A robot vacuum cleaner must carry its importer's details on the underside, and the same piece should hide a gate scar in the plastic bottom cover, drilled out 6 mm across, 0.1 mm deep at its rim and 1.9 mm at the tip of the drill's cone. From the scar's centre, the edge of the brush opening runs straight across 11 mm to the rear, the caster's round well begins 40 mm ahead, and screw heads lie more than 80 mm away. The surface is flat, gets wiped with damp cloths and now and then rubs over a door sill. Yearly need: 300,000.

Print, hide a scar, stay stuck: a self-adhesive film does all three. PET keeps its size and its print when it is wiped wet, where paper would swell.

The label is 48 × 20 mm, centred on the scar. Its rear edge stops 1 mm short of the brush opening, so that no film hangs over an edge where a hand or a sill could lift it. The scar takes up only the middle 6 mm, and adhesive holds on firm plastic all round it.

At 0.2 mm thick the film bridges the drilled hole by its own stiffness, and it hardly stands out from the cover. Held all round a 6 mm circle, PET of 4 GPa sinks only about 0.04 mm under a thumb's 0.1 MPa. Corners of 2 mm radius peel less readily than square ones.

The outline is cut with a steel-rule die, a cheap tool for a shape this simple.

The model, in CadQuery:

```python
"""Import label."""

import cadquery as cq

LABEL_THICK = 0.2
IMPORT_LABEL_SIZE = (48, 20)

label = (
    cq.Workplane("XY")
    .rect(*IMPORT_LABEL_SIZE)
    .extrude(LABEL_THICK)
    .edges("|Z")
    .fillet(2)
)

result = label
```
